An ultrasonic sensor tells a robot vacuum when it is on carpet, and it must sit firmly but softly in its sleeve. The sleeve is 17 mm inside and 21 mm outside; the sensor, 16.4 mm across, rests on a rubber washer and its top comes level with the sleeve's rim when the washer is squeezed from 2 to 1.5 mm. Two pins, each 0.6 × 2 mm, rise 4 mm from the sensor 3 mm either side of the centre and take a plugged lead, and bosses with 1.75 mm pilots stand level with the rim, 13 mm from the centre, across the line of the pins. This part holds the sensor down; the yearly need is 1,000,000.

Since sensor, rim and bosses end at one level, a flat plate is enough: screwing it down sets the washer's 0.5 mm squeeze without any adjustment. It is 2 mm thick, with a round middle of 10 mm radius that covers the sensor and tapers to a 3.2 mm radius round each screw.

A window of 10 × 6 mm lets the pins and their lead through and still leaves the sensor's rim covered all round. The 2.4 mm holes clear the thread-forming screws. The only load is the washer's push, so plain ABS will do. With no ribs, bosses or undercuts it moulds in a two-part tool, and it is the same on both faces, so it can't be fitted upside down.

The model, in CadQuery:

```python
"""Carpet cover."""

from math import asin, cos, degrees, radians, sin
import cadquery as cq

SMALL_CLEAR = 2.4
CARPET_SCREWS = 13


def polar(radius, angle, centre=(0, 0)):
    return centre[0] + radius * cos(radians(angle)), centre[1] + radius * sin(radians(angle))


# Angle at which the straight sides touch the middle and end circles
touch = degrees(asin((10 - 3.2) / CARPET_SCREWS))
back, front = (0, CARPET_SCREWS), (0, -CARPET_SCREWS)

cover = (
    cq.Workplane("XY")
    .moveTo(*polar(10, -touch))
    .threePointArc((10, 0), polar(10, touch))
    .lineTo(*polar(3.2, touch, back))
    .threePointArc((0, CARPET_SCREWS + 3.2), polar(3.2, 180 - touch, back))
    .lineTo(*polar(10, 180 - touch))
    .threePointArc((-10, 0), polar(10, 180 + touch))
    .lineTo(*polar(3.2, 180 + touch, front))
    .threePointArc((0, -CARPET_SCREWS - 3.2), polar(3.2, -touch, front))
    .close()
    .extrude(2)
)

window = cq.Workplane("XY").rect(10, 6).extrude(2).edges("|Z").fillet(2)
screws = cq.Workplane("XY").pushPoints([back, front]).circle(SMALL_CLEAR / 2).extrude(2)

result = cover.cut(window).cut(screws)
```
